Between doses, a tray slides under two nozzles and catches drips of liquid foundation. Forty a year.

Datum: midway between the nozzle axes, level with the tops of the open lids that pass below, tray forward. The nozzles are at ±56 across; their drip faces are 56 mm in diameter and 20 up.

The tray rides on the upright plate of an air slide with 160 mm of travel. The plate's face is 55 behind the datum, 84 wide, and reaches from 21.5 to 55.5 up. It has two M5 threads at ±12, 38.5 up.

The slide pushes with 126 N, and may meet a hand. The tray must not touch lids or nozzles, and must come off without tools for washing at each shade change.

The 20 mm gap sets the height. A tray 11 deep runs 3 above the lids and 6 below the nozzles. With a 3 mm floor, its trough is 174 × 76 × 8 and holds about 96 ml. The round ends just cover the drip faces, with nothing to spare at the far corners.

Acetal suits it: it washes clean and does not scratch a lid that it brushes. At 40 a year it is milled from plate.

A lug 48 wide and 10 thick rises behind the trough to the slide's plate. Two 5.5 mm holes take thumb screws, and without them the tray lifts straight out. A push of 126 N at the tray's mid-height acts 13 mm below the plate's edge: 1.6 N m, or about 2 N/mm² in the lug. Broad shoulders join lug and tray.

With 126 N behind them, square edges would dig into a hand. The outer edges of tray and lug are therefore rounded, to a 2 mm radius or more; the 4 mm wall leaves room for that, and keeps a flat rim 2 mm wide.

The model, in OpenSCAD:

```openscad
// Drip tray. Two thumb screws hold its lug to the face of the slide's plate; without them it lifts straight out.
// The origin is the middle of the tray's underside, 7 behind the datum and 3 above it; x points back to the slide.

$fn = 192;
eps = 0.01;

M5_CLEARANCE = 5.5;

CENTRE_Z = 891;
TRAY_L = 182;
TRAY_W = 84;
TRAY_H = 11;
TRAY_WALL = 4;
TRAY_FLOOR = 3;
TRAY_Z = 910;
TWIN_T = 35;
TWIN_PLATE_SCREWS = [-12, 12];
TRAY_LUG_W = 48;
TRAY_LUG_OUT = 6;
ROOT_R = 16;
EDGE_R = 2;  // outer edges, which may meet a hand
EDGE_STEPS = 6;
LUG_CORNER_R = 3;  // upright corners at the lug's foot; more than EDGE_R
SADDLE_H = 37;

TRAY_SCREW_Z = CENTRE_Z + SADDLE_H + TWIN_T / 2 - TRAY_Z;

lug = [TRAY_W / 2 - TRAY_WALL, TRAY_W / 2 + TRAY_LUG_OUT];

// Centre of the arc that blends the lug's 45 degree flank into the tray's side
root_x = TRAY_W / 2 + ROOT_R;
root_y = TRAY_LUG_W / 2 + TRAY_LUG_OUT + ROOT_R * tan(22.5);

function arc(x, y, r, start, end, steps) =
    [for (i = [0:steps]) let (a = start + (end - start) * i / steps)
        [x + r * cos(a), y + r * sin(a)]];

// Half the plan of tray and shoulders, drawn in by inset: lug's corner, shoulder, round end
function half_plan(inset) = concat(
    arc(lug[1] - LUG_CORNER_R, TRAY_LUG_W / 2 - LUG_CORNER_R * tan(22.5), LUG_CORNER_R - inset, 0, 45, EDGE_STEPS),
    arc(root_x, root_y, ROOT_R + inset, 225, 180, 24),
    arc(0, (TRAY_L - TRAY_W) / 2, TRAY_W / 2 - inset, 0, 180, 96)
);

function plan(inset) = let (half = half_plan(inset)) concat(
    half,
    [for (i = [len(half) - 1:-1:0]) [half[i][0], -half[i][1]]]
);

// Inset and height of each layer, from the underside up; they round the lower and upper edges
lower = [for (i = [0:EDGE_STEPS]) let (a = 90 * i / EDGE_STEPS)
    [EDGE_R * (1 - sin(a)), EDGE_R * (1 - cos(a))]];
layers = concat(lower, [for (i = [EDGE_STEPS:-1:0]) [lower[i][0], TRAY_H - lower[i][1]]]);

// A slot along y, with its overall length and width
module slot(length, width, height) {
    linear_extrude(height)
        hull()
            for (side = [-1, 1])
                translate([0, side * (length - width) / 2])
                    circle(d = width);
}

// Tray and shoulders, before the trough is cut; all in triangles, so that every face is flat
module tray_blank() {
    n = len(plan(0));
    top = n * (len(layers) - 1);
    middle = top + n;  // of the underside; the middle of the top follows it
    polyhedron(
        points = concat(
            [for (layer = layers) for (p = plan(layer[0])) [p[0], p[1], layer[1]]],
            [[0, 0, 0], [0, 0, TRAY_H]]
        ),
        faces = [for (i = [0:n - 1]) let (j = (i + 1) % n) each concat(
            [[i, j, middle], [top + j, top + i, middle + 1]],
            [for (k = [0:n:top - n]) [k + i, k + n + i, k + n + j]],
            [for (k = [0:n:top - n]) [k + i, k + n + j, k + j]]
        )]
    );
}

// The lug starts inside the tray's height, and is rounded by a ball at each corner
module lug_blank() {
    hull()
        for (x = [lug[0] + EDGE_R, lug[1] - EDGE_R])
            for (side = [-1, 1])
                for (z = [TRAY_H / 2, TRAY_SCREW_Z + 7.5 - EDGE_R])
                    translate([x, side * (TRAY_LUG_W / 2 - EDGE_R), z])
                        rotate_extrude($fn = 4 * EDGE_STEPS)
                            polygon(arc(0, 0, EDGE_R, -90, 90, 2 * EDGE_STEPS));
}

difference() {
    union() {
        tray_blank();
        lug_blank();
    }

    translate([0, 0, TRAY_FLOOR])
        slot(TRAY_L - 2 * TRAY_WALL, TRAY_W - 2 * TRAY_WALL, TRAY_H - TRAY_FLOOR + eps);

    for (y = TWIN_PLATE_SCREWS)
        translate([lug[0] - eps, y, TRAY_SCREW_Z])
            rotate([0, 90, 0])
                cylinder(d = M5_CLEARANCE, h = TRAY_WALL + TRAY_LUG_OUT + 2 * eps);
}
```
